A toothed rack has to be held above a beam, true to the rails beside it. Your part goes between the two. Take heights from the beam's top face, and depths back from the rack's pitch line.

The rack is 1696.5 mm long, with its underside at height 11 and its back at depth 18.5. Eighteen M5 screws come down through it at depth 10.5, the first 30 mm from its end and the rest at 96 mm pitch; they reach 10 mm below it. The pinion's teeth reach to depth 1.5, and its lower face is level with the rack's underside. It pushes along the rack with up to 1780 N and backwards with up to 650 N.

Behind the rack a bearing block passes: stay within depth 30 and height 22. The beam is a mild steel weldment, stress-relieved and then machined. We build 400 a year.

The rack must end up true after welding, so this is a plain S235 flat bar, 20 x 15 mm, sawn to 1696 mm and welded on with spare height. Once the weldment is stress-relieved, the seat is milled down to height 11 in the same setting as the rails' seats.

What is left standing behind the seat is a shoulder, 4 mm wide and 4 high. It takes the 650 N that pushes the rack backwards, so the screws needn't, and it sets the rack parallel to the rails. It ends at depth 22.5 and height 15, clear of the bearing block.

The front edge stops at depth 2.5, 1 mm short of the pinion's tips, since the pinion's lower face is level with the seat.

The eighteen M5 threads go through the 11 mm under the seat, which gives the screws 10 mm of grip.

The part in CadQuery (millimetres):

```python
"""Rack riser."""

import math
import cadquery as cq

SEAT_RIB = (4, 2.5)
BEAM_TOP = 469
RISER = (20, 15)
RACK_SEAT = 480
MODULE = 1.5
TOOTH_PITCH = math.pi * MODULE
RACK_SIDE, RACK_HOLE_IN, RACK_END = 20, 8, 30
RACK_BACK = RACK_SIDE - MODULE  # from the pitch line
TRAVERSE_TEETH = 360


def size(span):
    return abs(span[1] - span[0])


def rack_holes(teeth):
    length = teeth * TOOTH_PITCH
    gaps = round(length / 100)
    pitch = round((length - 2 * RACK_END) / gaps)
    return [(RACK_END + k * pitch, RACK_HOLE_IN - RACK_BACK) for k in range(gaps + 1)]


def seat_bar(x, y, thick, seat_y, level, holes):
    """A flat bar on the beam, milled down to the seat on z = 0; what is left beside the seat is its shoulder."""
    low = BEAM_TOP - level
    seat = cq.Workplane("XY", origin=(x[0], seat_y[0], 0)).box(size(x), size(seat_y), thick, centered=False)
    return (
        cq.Workplane("XY", origin=(x[0], y[0], low))
        .box(size(x), size(y), thick, centered=False)
        .cut(seat)
        .copyWorkplane(cq.Workplane("XY"))
        .pushPoints(holes)
        .hole(5)
    )


back, front = -RACK_BACK - SEAT_RIB[0], RISER[0] - RACK_BACK - SEAT_RIB[0]

result = seat_bar((0, round(TRAVERSE_TEETH * TOOTH_PITCH)), (back, front), RISER[1], (-RACK_BACK, front), RACK_SEAT, rack_holes(TRAVERSE_TEETH))
```
